The battery, main board and two track motors of a pool robot need one dry housing, tight at 3.5 m (0.35 bar). Positions are in mm from the pool floor midway between the wheels. It stands on the hull's floor at z 14.5, fixed from below at (±90, 5) and (±90, 100), within x ±135 and y -31 to 132.5. Under it the hull's own ribs rise to z 17.5, and the hull's floor has a drain window at x 3 to 47, y 46 to 60. The motors, 36 across, lie crosswise at y 92, z 56; their 8 mm shafts leave on both sides through 8 × 22 × 7 lip seals at x ±116 and outward, each with a 10 mm bush just inside. Motor brackets and battery tray sit at z 34, at (±105.5, 92 ±13.5) and (±82, 29 ±22); the battery is 136 × 78. The lid comes down at z 100 on a 3 mm cord, with screws at x ±36 and ±98 on y -25 and 128.5, and at x ±123 on y 0, 55 and 110. 100,000 a year.

Outside pressure, seal seats and a flat rim ask for a stiff plastic that takes up little water, so I use PBT with 30 % glass, moulded with a slide for each shaft's seat.

Walls and floor are 3 mm. A side wall spans about 75 mm between floor and flange: 0.75 × 0.035 × 75²/3² = 16 MPa. The floor spans some 135 mm, too far for a plain plate, so twelve ribs 4 deep run under it at 18 pitch. If its edges only rest, the rib tips see about 50 MPa in compression. The ribs are open at their ends, so they trap no air.

The rim has a groove 4 wide and 2.4 deep, which squeezes the cord by a fifth. All fourteen screw bosses lie outside it, so no screw hole can leak inward. Bush and seal share one boss, which keeps the shaft centred under its lip. Posts and low ribs inside carry the brackets, the tray and the motors' cans.

CAD program (CadQuery, mm):

```python
"""Dry box."""

import math
import cadquery as cq

WALL = 2.5
DRAFT = 1
RIB_DRAFT = 0.6
RIB_COVE = 0.8  # radius of inside corners at the roots of ribs and bosses
SMALL, LARGE = 2.9, 3.5  # the two tapping screws
PILOT = {SMALL: 2.3, LARGE: 2.8}
BOSS = {SMALL: 6.4, LARGE: 7.4}
AXLE_Y, AXLE_Z = 158, 56
WALL_BUSH = (8, 10, 5.5, 15)
MODULE = 1.5
RING_TEETH = 58
PINION_TEETH = 14
STEP_TEETH = 30
STEP_Y = AXLE_Y - MODULE * (RING_TEETH - PINION_TEETH) / 2
MOTOR_Y = STEP_Y - MODULE * (STEP_TEETH + PINION_TEETH) / 2
BELLY = 12
BOX, BOX_Z, BOX_RIM, BOX_WALL = [(115, -17, 14), (115, 120.5, 14)], 22, 100, 3
BOX_SCREWS = [(x, y) for x in (-98, -36, 36, 98) for y in (-25, 128.5)] + [(x, y) for x in (-123, 123) for y in (0, 55, 110)]
BOX_FEET, BOX_GATE = [(x, y) for x in (-90, 90) for y in (5, 100)], (18, 53)  # a stub takes the sprue, and ends over the drain window in the hull's floor
SEAL_X = 116
MOTOR_FOOT_Z = 34
MOTOR_FOOT = (105.5, 13.5)
BATTERY_Y = 29
BATTERY = (136, 78, 45)
TRAY_FOOT = (82, 22)


def lean(length, degrees):
    return abs(length) * math.tan(math.radians(degrees))


def outline(z, grow=0):
    """The box's rounded outline at z, offset outward by grow."""
    (x, y0, r), (_, y1, _) = BOX
    return (
        cq.Sketch()
        .rect(2 * (x + grow), y1 - y0 + 2 * grow)
        .vertices()
        .fillet(r + grow)
        .moved(cq.Location(cq.Vector(0, (y0 + y1) / 2, z)))
    )


def slab(start, end, grow=0):
    return cq.Workplane().placeSketch(outline(start, grow)).extrude(end - start)


def box_room(grow=0, top=BOX_RIM + 1):
    floor = BOX_Z + BOX_WALL - grow
    slope = math.tan(math.radians(DRAFT))
    ends = [outline(z, grow - BOX_WALL - (BOX_RIM - z) * slope) for z in (floor, top)]
    return (
        cq.Workplane()
        .placeSketch(*ends)
        .loft(ruled=True)
        .faces("<Z")
        .edges()
        .fillet(BOX_WALL / 2 + grow)
    )


def peg(start, end, d, draft):
    """A cone on the z axis; it narrows from start to end by the draft, or widens if that is negative."""
    return cq.Solid.makeCone(
        d / 2, d / 2 - lean(end - start, draft), abs(end - start), cq.Vector(0, 0, start), cq.Vector(0, 0, end - start)
    )


def rib(w, h, top, root, draft):
    """A rib on the z axis that widens from its top to its root."""
    grow = 2 * lean(root - top, draft)
    return (
        cq.Workplane(origin=(0, 0, top))
        .rect(w, h)
        .workplane(offset=root - top)
        .rect(w + grow, h + grow)
        .loft(ruled=True)
        .val()
    )


def placed(shape, places):
    return cq.Workplane().pushPoints(places).eachpoint(lambda loc: shape.moved(loc), True)


def rooted(body, z, x, y0, y1, radius):
    """The body with a radius along the edges at z that lie within -x to x and y0 to y1."""
    area = cq.selectors.BoxSelector((-x, y0, z - 0.1), (x, y1, z + 0.1), boundingbox=True)
    return body.edges(area).fillet(radius)


GROOVE_Z = BOX_RIM - 2.4
MOTOR_FEET = [(x * MOTOR_FOOT[0], MOTOR_Y + y * MOTOR_FOOT[1]) for x in (1, -1) for y in (1, -1)]
TRAY_FEET = [(x * TRAY_FOOT[0], BATTERY_Y + y * TRAY_FOOT[1]) for x in (1, -1) for y in (1, -1)]

floor = BOX_Z + BOX_WALL

# flange and rim, with the box below them
box = slab(GROOVE_Z - 2.6, GROOVE_Z, 11.6).union(slab(GROOVE_Z, BOX_RIM, 6))
box = rooted(box, GROOVE_Z, 122, -24, 127.5, RIB_COVE)
box = box.union(box_room(BOX_WALL, BOX_RIM))
box = rooted(box, GROOVE_Z - 2.6, 116, -18, 121.5, BOX_WALL / 2)

# the seal's groove
groove = slab(GROOVE_Z, BOX_RIM, 4).cut(slab(GROOVE_Z, BOX_RIM))
box = box.cut(groove.faces("<Z").edges().fillet(RIB_COVE))

box = box.union(placed(peg(BOX_RIM, BOX_RIM - 11, BOSS[SMALL], RIB_DRAFT), BOX_SCREWS))

# bosses for the motors' seals
seal_boss = cq.Workplane(
    obj=cq.Solid.makeCone(
        27 / 2, 27 / 2 + lean(11, DRAFT), 11, cq.Vector(SEAL_X + 8, MOTOR_Y, AXLE_Z), cq.Vector(-1, 0, 0)
    )
)
box = box.union(seal_boss).union(seal_boss.mirror("YZ"))
box = box.edges(
    cq.selectors.BoxSelector(
        (-115.5, MOTOR_Y - 15, AXLE_Z - 15), (115.5, MOTOR_Y + 15, AXLE_Z + 15), boundingbox=True
    )
).fillet(RIB_COVE)

# feet, and ribs against 3.5 m of water; open at their ends, they trap no air
box = box.union(placed(peg(BELLY + WALL, BOX_Z + 1, BOSS[LARGE], -DRAFT), BOX_FEET))
box = box.union(
    placed(rib(2.2, 123.5, BOX_Z - 4, BOX_Z + 1, RIB_DRAFT), [(x, 51.75) for x in range(-99, 100, 18)])
)
box = rooted(box, BOX_Z, 105, -10.5, 114, RIB_COVE)
box = box.union(placed(peg(BELLY + WALL, BOX_Z + 1, 4, -DRAFT), [BOX_GATE]))

# Through each side wall: a bush centres the motor's shaft just behind its seal.
bush, relief = WALL_BUSH[1] / 2, (WALL_BUSH[3] + 0.4) / 2
seal_seat = (
    cq.Workplane("XY", origin=(SEAL_X, MOTOR_Y, AXLE_Z))
    .polyline([(-7, 0), (-7, bush), (-1, bush), (-1, relief), (0, relief), (0, 11), (9, 11), (9, 0)])
    .close()
    .revolve(360, (0, 0, 0), (1, 0, 0))
)
box = box.cut(box_room()).cut(seal_seat).cut(seal_seat.mirror("YZ"))

box = box.cut(placed(peg(BOX_RIM, BOX_RIM - 12, PILOT[SMALL], 0.5), BOX_SCREWS))
box = box.cut(
    cq.Workplane(origin=(0, 0, BELLY)).pushPoints(BOX_FEET).circle(PILOT[LARGE] / 2).extrude(BOX_Z + 0.3 - BELLY)
)

# screw bosses for the tray and the motors
boss = peg(MOTOR_FOOT_Z, floor, BOSS[SMALL], -RIB_DRAFT)
box = box.union(placed(boss, TRAY_FEET))
box = box.union(placed(rib(2, 24, AXLE_Z - 18.1, floor, DRAFT), [(-50, MOTOR_Y), (50, MOTOR_Y)]))  # under the motors' cans
box = rooted(box, floor, 100, 0, 110, RIB_COVE)
box = box.union(placed(boss, MOTOR_FEET))
box = box.cut(placed(peg(MOTOR_FOOT_Z, floor, PILOT[SMALL], 0.5), MOTOR_FEET + TRAY_FEET))

# battery cradle
box = box.union(
    placed(rib(60, 1.8, floor + 4, floor, DRAFT), [(0, BATTERY_Y + s * (BATTERY[1] / 2 + 1.1)) for s in (1, -1)])
)

result = box
```
